Please design the left outer skin of a four-wheel pool cleaner. It covers a moving track and a foam float, and must flood and drain with the machine.

Distances run outward from the chassis wall; y is from mid-length, z above the floor.
- Four posts at y ±80, z 50 and 158: sockets 8.7 mm across, mouth at 23, bottom at 20.
- Two posts at y ±160, z 89.5: ends at 20, with 3.3 mm pilot holes, reached before the wheels go on.
- Tyres of 45 mm radius about y ±160, z 45, from 45 to 64 out; wheel faces at 80.
- Wheel bushings on the same axes, fitted before the panel: their flanges, of 31.5 mm radius, reach 41.3 out.
- Track from 21 to 39 out, z 9 to 81.
- Float from 1 to 31 out, y ±112, z 131 to 175.
- The chassis's top edge: z 160 at the ends, 198 at y ±80, 181 in the middle. A lid covers it, and air collects under the crests.
- The chassis's ends lean: y ±191.5 at z 82, ±182 at z 120, ±165 at z 160.

Pool walls must meet the wheels first. 15,000 a year.

The panel must stay clear of tyres and track, let air and water through, and never touch the pool wall. I make it as an open ABS shell with 3 mm walls, injection moulded and drawn straight sideways, so bosses, slots and arches need no slides.

Four 8.4 mm dowels bottom in the sockets and take knocks. Two screws, sunk in cups with 3 mm floors, only hold the panel on.

The wheel arches have a radius of 50 mm, 5 more than the tyre, and their floors lie 43.5 mm out, 1.5 mm behind it. The floors' inner faces, 40.5 mm out, would foul the bushings' flanges, so the arches are open below z 78; the flanges' tops are at z 76.5. The skirt bulges to 61 mm out, still 19 mm inside the wheel faces.

Between the arches the panel ends 27 mm above the floor and is open below, so it drains. At each crest a notch 16 mm long and 4 mm deep lets the air out under the lid. Six slots, about 3.5 mm high, and three shallow badge recesses finish the outside.

The model, in build123d:

```python
"""Left panel, drawn as the right one and mirrored at the end. x runs from the machine's middle: the chassis wall is at 161, and at -161 once mirrored."""

from functools import cache
from math import cos, pi, radians, sin, tan
from build123d import *

SIDES = (-1, 1)
SMOOTH = "smooth"  # marks a point of an outline that a curve runs through
WALL = 3
DRAFT = tan(radians(0.6))
SHUT_DRAFT = tan(radians(3))  # windows and steps, where one half of a mould shuts on the other
ROOT_R = 0.8
CLEAR = 4.6
BOSS = 8.4
WHEEL_R = 45
AXLE_Y, AXLE_Z = 160, WHEEL_R
TUB_X = 161
DECK_Z = 160
APRON_Z = 82
APRON = [(191.5, APRON_Z), (182, 120), (165, DECK_Z)]  # y, z: the leaning ends
WAVE = [(150, DECK_Z), (135, 171), (112, 188), (80, 198), (45, 193), (20, 184), (0, 181)]  # y, z: top of the sides
POSTS = [(y, z) for z in (158, 50) for y in (-80, 80)]  # y, z: sockets for the side panels' dowels
PANEL_SCREWS = [(side * AXLE_Y, AXLE_Z + 44.5) for side in SIDES]  # y, z: driven from outside, behind the wheels
POST_END = 181
PANEL_FACE_X, PANEL_LEAN, PANEL_EDGE_R = 213, 0.15, 5
PANEL_FOOT_Z, PANEL_CHIN_Z, PANEL_SKIRT_X = 27, 78, 222
SKIRT_ROOT = [(175, 136), (145, 134), (113, 123), (90, 103), (77, 80)]  # y, z
SKIRT_FACE = [(175, 123), (148, 120), (118, 107), (98, 86), (88, 62)]
CREASE_Z, WAIST_STEP = 146, 1.2
ARCH_R, ARCH_X = 50, 204.5
LOUVRES, LOUVRE_H = [(85, 111, 82), (90, 119, 89), (96, 128, 96)], 3.5  # from y, to y, z
BADGE_Z, BADGE_OVAL, BADGE_MOON_Y = 162, (23, 8), 47
PANEL_VENT_Y, PANEL_VENT = 80, (16, 4)  # at the crests, under the lid
ACROSS = Plane.YZ  # sketch in y, z; grows along +x
FACING = Plane.XZ  # sketch in x, z; grows along -y


def offset_points(points, grow):
    """The points of a closed outline, moved outward by grow."""
    flat = [Vector(*p[:2]) for p in points]
    way = 1 if sum(a.cross(b).Z for a, b in zip(flat, flat[1:] + flat[:1])) > 0 else -1
    moved = []
    for before, here, after in zip(flat[-1:] + flat, flat, flat[1:] + flat[:1]):
        a, b = ((q - p).normalized().cross(Vector(0, 0, way)) for p, q in ((before, here), (here, after)))
        moved.append(here + (a + b) * (grow / (1 + a.dot(b))))
    return moved, way


def outline(points, grow=0.0):
    """A closed wire: (u, v) is a corner, (u, v, r) a rounded corner, (u, v, SMOOTH) lies on a curve."""
    moved, way = offset_points(points, grow)
    if all(p[2:] == (SMOOTH,) for p in points):
        return Wire([Edge.make_spline(moved, periodic=True)])
    first = next(k for k, p in enumerate(points) if p[2:] != (SMOOTH,))
    points, moved = points[first:] + points[:first], moved[first:] + moved[:first]
    stations = []
    for p, before, here, after in zip(points, moved[-1:] + moved, moved, moved[1:] + moved[:1]):
        if p[2:] in ((), (SMOOTH,)):
            stations.append((here, None, here))
            continue
        a, b = (before - here).normalized(), (after - here).normalized()
        half = radians(a.get_angle(b)) / 2
        r = max(p[2] + grow * (1 if b.cross(a).Z * way > 0 else -1), 0.4)
        stations.append((here + a * (r / tan(half)), here + (a + b).normalized() * (r / sin(half) - r), here + b * (r / tan(half))))
    edges, run = [], [stations[0][2]]
    for k in (*range(1, len(points)), 0):
        start, middle, end = stations[k]
        run.append(start)
        if points[k][2:] == (SMOOTH,):
            continue
        edges.append(Edge.make_line(*run) if len(run) == 2 else Edge.make_spline(run))
        edges += [Edge.make_three_point_arc(start, middle, end)] if middle is not None else []
        run = [end]
    return Wire(edges)


def prism(points, *levels, plane=Plane.XY):
    """A solid through an outline at several levels, each a height or (height, grow)."""
    levels = [v if isinstance(v, tuple) else (v, 0) for v in levels]
    if len(levels) == 2 and levels[0][1] == levels[1][1]:
        return Solid.extrude(Face(plane.offset(levels[0][0]) * outline(points, levels[0][1])), plane.z_dir * (levels[1][0] - levels[0][0]))
    return Solid.make_loft([plane.offset(h) * outline(points, grow) for h, grow in levels], ruled=True)


def drafted(points, wide, narrow, plane=Plane.XY, grow=0.0, slope=DRAFT):
    """An outline at the level wide, drawn in by the draft toward the level narrow."""
    return prism(points, (wide, grow), (narrow, grow - slope * abs(narrow - wide)), plane=plane)


def rect(u0, u1, v0, v1, r=None):
    return [(u, v, r) if r else (u, v) for u, v in ((u0, v0), (u1, v0), (u1, v1), (u0, v1))]


def smooth(points):
    return [(*p, SMOOTH) for p in points]


def flipped(points):
    """The other half of a symmetric outline, in running order."""
    return [(-p[0], *p[1:]) for p in points[::-1] if p[0]]


def oval(a, b, u=0, v=0):
    return [(u + a * cos(k * pi / 8), v + b * sin(k * pi / 8), SMOOTH) for k in range(16)]


def turned(profile, at=(0, 0), plane=Plane.XY):
    """A profile of (radius, height) turned about the plane's normal through at."""
    return plane * Pos(*at) * Solid.revolve(Face(Plane.XZ * outline(profile)), 360, Axis.Z)


def rod(d, start, end, at=(0, 0), plane=Plane.XY):
    return turned([(0, start), (d / 2, start), (d / 2, end), (0, end)], at, plane)


def peg(d, tip, root, at=(0, 0), plane=Plane.XY, slope=DRAFT):
    """A round boss, d at its tip, with draft down to its root."""
    return turned([(0, tip), (d / 2, tip), (d / 2 + slope * abs(tip - root), root), (0, root)], at, plane)


def both(shape, about=Plane.YZ):
    return [shape, shape.mirror(about)]


def sharp_edges(shape, way, where, facing):
    """Inside (-1) or outside (1) corners of over 35 degrees whose middle lies where it is asked for; facing: only those that look up (1) or down (-1)."""
    normals = {}
    for face in shape.faces():
        for edge in face.edges():
            normals.setdefault(edge, []).append(face.normal_at(edge @ 0.5))
    sharp = {edge: n for edge, n in normals.items() if len(n) == 2 and n[0].get_angle(n[1]) > 35 and (n[0] + n[1]).Z * facing >= 0}
    return [edge for edge, (a, b) in sharp.items() if a.cross(b).dot(edge % 0.5) * way > 0 and where(edge @ 0.5)]


def outside_corners(shape, where, facing=0):
    return sharp_edges(shape, 1, where, facing)


def wave():
    """The top of the sides, from rear to front."""
    half = [WAVE[0], *smooth(WAVE[1:])]
    return half + flipped(half)


def panel_face(z):
    return PANEL_FACE_X - PANEL_LEAN * (z - APRON_Z)


def behind_face(out):
    """All that lies inboard of the panel's leaning face, moved out by this much."""
    return prism([(100, -20), (panel_face(-20) + out, -20), (panel_face(220) + out, 220), (100, 220)], -250, 250, plane=FACING)


def skirt(step, end):
    half = [(end + 12, 0), (end + 12, APRON_Z), step[0], *smooth(step[1:-1]), step[-1]]
    return half + flipped(half)


@cache
def panel_body(depth):
    """The right side panel as one solid, depth under its outer surface."""
    end = [(APRON[0][0] + 2.5, -5), (APRON[0][0] + 1.5, APRON_Z - 6), (APRON[1][0] + 1, APRON[1][1], SMOOTH), (APRON[2][0] + 1, DECK_Z)]
    start = TUB_X - depth
    shell = (drafted(end + wave() + flipped(end), start, 235, ACROSS, grow=-depth, slope=tan(radians(1))) & behind_face(-depth)).solid()
    face = shell.faces().sort_by(Axis.X)[-1]
    levels = ((198, SKIRT_ROOT, 177.5, -2), (PANEL_FACE_X - 1 - depth * 0.5, SKIRT_ROOT, 177, -2.4), (PANEL_SKIRT_X - depth, SKIRT_FACE, 175, -2))
    with BuildPart() as body:
        add(shell.fillet(PANEL_EDGE_R - depth, face.edges().filter_by(lambda e: e.center().Z > 0)))
        add(Solid.make_loft([ACROSS.offset(x) * outline(skirt(step, y + 2), grow - depth) for x, step, y, grow in levels], ruled=True))
        waist = drafted([(-168, 70), (168, 70), (163, CREASE_Z), (-163, CREASE_Z)], 197, 225, ACROSS, grow=-depth, slope=0.1)
        add(waist & behind_face(WAIST_STEP - depth))
        for side in SIDES:
            add(turned([(0, ARCH_X - depth), (ARCH_R + depth, ARCH_X - depth), (ARCH_R + depth + 1.5, 240), (0, 240)], (side * AXLE_Y, AXLE_Z), ACROSS), mode=Mode.SUBTRACT)
    return body.part


def under_panel():
    """What is open beneath the panel."""
    arch_y = AXLE_Y - ARCH_R + 1
    half = [(210, -20), (210, PANEL_CHIN_Z), (arch_y + 12, PANEL_CHIN_Z), (arch_y + 3.5, 62, SMOOTH), (arch_y + 0.5, AXLE_Z, SMOOTH), (arch_y + 4, PANEL_FOOT_Z + 1), (arch_y - 20, PANEL_FOOT_Z - 2)]
    foot = drafted(rect(-AXLE_Y, AXLE_Y, -10, PANEL_FOOT_Z), TUB_X - 5, 232, ACROSS, grow=0.5)  # level between the arches, where the gate lies
    return prism(half + flipped(half), *((x, SHUT_DRAFT * (PANEL_FACE_X - x)) for x in (TUB_X - 5, 232)), plane=ACROSS) + foot


def louvres():
    slots = [rect(min(s * a, s * b), max(s * a, s * b), z - LOUVRE_H / 2, z + LOUVRE_H / 2, 1.2) for a, b, z in LOUVRES for s in SIDES]
    return [drafted(slot, 230, 205, ACROSS, grow=0.7, slope=SHUT_DRAFT) for slot in slots]


def panel_vents():
    """Notches in the top edge, which let out the air behind the panel."""
    long, wide = PANEL_VENT
    return both(drafted(rect(PANEL_VENT_Y - long / 2, PANEL_VENT_Y + long / 2, 190, 205), TUB_X - 1, TUB_X + wide, ACROSS, slope=SHUT_DRAFT), Plane.XZ)


@cache
def side_panel():
    with BuildPart() as bosses:  # dowels, and the cups of the two screws
        add([peg(BOSS, POST_END, 230, at, ACROSS) for at in POSTS])
        add([drafted(rect(y - 13, y + 13, z - 1, z + 1), 230, panel_face(z) - 8, ACROSS) for y, z in POSTS])
        add([peg(BOSS + 4.6, POST_END, 230, at, ACROSS) for at in PANEL_SCREWS])
    with BuildPart() as room:
        add(panel_body(WALL))
        fillet(outside_corners(room.part, lambda p: p.X > ARCH_X and abs(p.Y) < AXLE_Y and p.Z > PANEL_FOOT_Z), ROOT_R)
    with BuildPart() as panel:
        add(panel_body(0))
        add(room.part - bosses.part, mode=Mode.SUBTRACT)
        add(under_panel(), mode=Mode.SUBTRACT)
        add([peg(CLEAR, panel_face(z) - WALL if z > CREASE_Z else PANEL_SKIRT_X - WALL, POST_END, (y, z), ACROSS) for y, z in POSTS], mode=Mode.SUBTRACT)
        add([peg(BOSS + 0.3, POST_END + WALL, ARCH_X + 1, at, ACROSS) + rod(CLEAR, POST_END, POST_END + WALL, at, ACROSS) for at in PANEL_SCREWS], mode=Mode.SUBTRACT)
        add(panel_vents(), mode=Mode.SUBTRACT)
        add(louvres(), mode=Mode.SUBTRACT)
        moon = [(BADGE_MOON_Y - 13, BADGE_Z - 9), (BADGE_MOON_Y + 14, BADGE_Z, 2), (BADGE_MOON_Y - 13, BADGE_Z + 9), (BADGE_MOON_Y - 3, BADGE_Z, 3)]
        add([prism(badge, 195, 220, plane=ACROSS) - behind_face(-0.9) for badge in (oval(*BADGE_OVAL, 0, BADGE_Z), moon, flipped(moon))], mode=Mode.SUBTRACT)
    return panel.part


with BuildPart() as panel:
    add(side_panel())
    mirror(about=Plane.YZ, mode=Mode.REPLACE)

result = panel.part
```
